The stand that holds two winding spindles needs a foot that joins its walls to a flat steel bed and returns to the same place after removal; 100 are made a year. From the midpoint between the spindles, with x sideways and y to the rear, 55 mm couplings turn at x ±157.5, the bed has 6 mm pins at x ±250, y 0 and M8 threads at x ±280, y ±76, and two 16 mm walls stand centred on y ±57, with 6 mm pins at x −220, y −57 and x 220, y 57 and M6 screws at x 0 and ±250 that reach 8.5 mm below them. Lift cylinders hang 12.5 mm above the bed and press the front wall down with 580 N, bellows begin at y 102, hose holes lie beyond x ±330, and scraps of cut wire fall all round.

The foot is a steel plate of 636 x 176 mm, milled on both faces because the walls take their height and squareness from it. S235 is stiff enough, and plating protects it without the uneven thickness of paint.

At 12 mm it passes 0.5 mm under the lift cylinders. The M6 screws use 8.5 mm of that as thread.

Two 64 mm holes leave the couplings 4.5 mm all round.

One of the bed's pins enters a round hole of 6.02 mm and fixes the place. The other enters a slot, 6.02 mm wide and 9 mm long, and only sets the angle. With two round holes, a small error in the pins' distance would keep the stand from going on.

The plate runs out past the walls, so the four M8 screws can be reached from above. Their heads are sunk 8 mm, with 4 mm of steel left under them.

The model, in FreeCAD:

```python
"""Stand base."""

import FreeCAD as App
import Part
from FreeCAD import Vector

UP = Vector(0, 0, 1)
DOWN = Vector(0, 0, -1)
BOTH = (-1, 1)
STATION_PITCH = 315
STATIONS = {"left": -STATION_PITCH / 2, "right": STATION_PITCH / 2}
STAND_OUT = 318
STAND_HALF = 65
STAND_BASE_T = 12
WALL_T = 16
CLEAR = {3: 3.4, 4: 4.5, 5: 5.5, 6: 6.6, 8: 9, 10: 11, 12: 13.5}
COUNTERBORE = {3: 6.5, 4: 8, 5: 9.5, 6: 11, 8: 14, 10: 18, 12: 20}
FIT = 0.02


def square(dx, dy, z=0):
    return [Vector(i * dx / 2, j * dy / 2, z) for i in BOTH for j in BOTH]


def block(x0, x1, y0, y1, z0, z1):
    return Part.makeBox(x1 - x0, y1 - y0, z1 - z0, Vector(x0, y0, z0))


def bore(points, way, d, depth):
    return [Part.makeCylinder(d / 2, depth, p, way) for p in points]


def cleared(points, way, m, depth, sink=0):
    holes = bore(points, way, CLEAR[m], depth)
    if sink:
        holes += bore(points, way, COUNTERBORE[m], sink)
    return holes


SPINDLES = [Vector(x, 0, 0) for x in STATIONS.values()]
WALL_Y = STAND_HALF - WALL_T / 2
STAND_BOLTS = square(560, 152, STAND_BASE_T)
STAND_DOWELS = [Vector(s * 250, 0, 0) for s in BOTH]
WALL_DOWELS = [Vector(s * 220, s * WALL_Y, 0) for s in BOTH]
DOWEL_SLOT_L = 9  # the stand's second dowel only sets its angle, so its hole is a slot
DECK_HOLES = [Vector(x, s * WALL_Y, 0) for x in (-250, 0, 250) for s in BOTH]


def make_stand_base():
    part = block(-STAND_OUT, STAND_OUT, -90, 86, 0, STAND_BASE_T)
    holes = bore(SPINDLES, UP, 64, STAND_BASE_T)
    holes += cleared(STAND_BOLTS, DOWN, 8, STAND_BASE_T, 8)
    holes += bore(DECK_HOLES, UP, 6, STAND_BASE_T)
    holes += bore(STAND_DOWELS[:1] + WALL_DOWELS, UP, 6 + FIT, STAND_BASE_T)

    u, w, h = STAND_DOWELS[1].x, DOWEL_SLOT_L, 6 + FIT
    slot = block(u - w / 2, u + w / 2, -h / 2, h / 2, 0, STAND_BASE_T)
    upright = [e for e in slot.Edges if e.BoundBox.ZLength > STAND_BASE_T / 2]
    holes.append(slot.makeFillet(2, upright))
    return part.cut(holes)


result = make_stand_base()
Part.show(result)
```
